Thin sheet covers and a battery box on a site machine need a small tab that gives an M6 screw its thread at right angles to the sheet's edge. The screw's axis lies 14 mm from the face of the 2 or 3 mm wall that carries the tab, the screw pulls along its axis with up to 250 N when the machine jolts, and in places the tab passes through a slot 34 mm wide that ends 14 mm beyond the screw. It lives in slurry and spray, and 2,200 are needed a year.

At 2,200 a year one shape should serve every place, so the tab is symmetrical and has no bend. It is laser-cut from 6 mm S235, tapped M6 and welded on by its straight root.

The thickness comes from the thread: 6 mm gives M6 six full turns, which a 3 mm sheet could not. It also makes the root stiff. The screw pulls 14 mm from the wall, so the root sees 250 x 14 = 3,500 Nmm on a section modulus of 30 x 6² / 6 = 180 mm³, or 19 MPa.

The tab is 30 mm wide, which leaves 2 mm on each side in the slot. It ends 10 mm beyond the screw, 4 mm short of the slot's end. The two free corners have an 8 mm radius.

The part in FreeCAD (millimetres):

```python
"""Cover lug."""

import FreeCAD as App
import Part
from FreeCAD import Vector

LUG, LUG_HOLE = (24, 30, 6), 14

length, w, t = LUG
lug = Part.makeBox(length, w, t, Vector(-LUG_HOLE, -w / 2, 0))
corners = [
    e for e in lug.Edges
    if abs(e.CenterOfMass.x - (length - LUG_HOLE)) < 1e-6
    and abs(e.CenterOfMass.z - t / 2) < 1e-6
]
lug = lug.makeFillet(8, corners)
lug = lug.cut(Part.makeCylinder(6 / 2, t + 2, Vector(0, 0, -1)))

result = lug
Part.show(result)
```
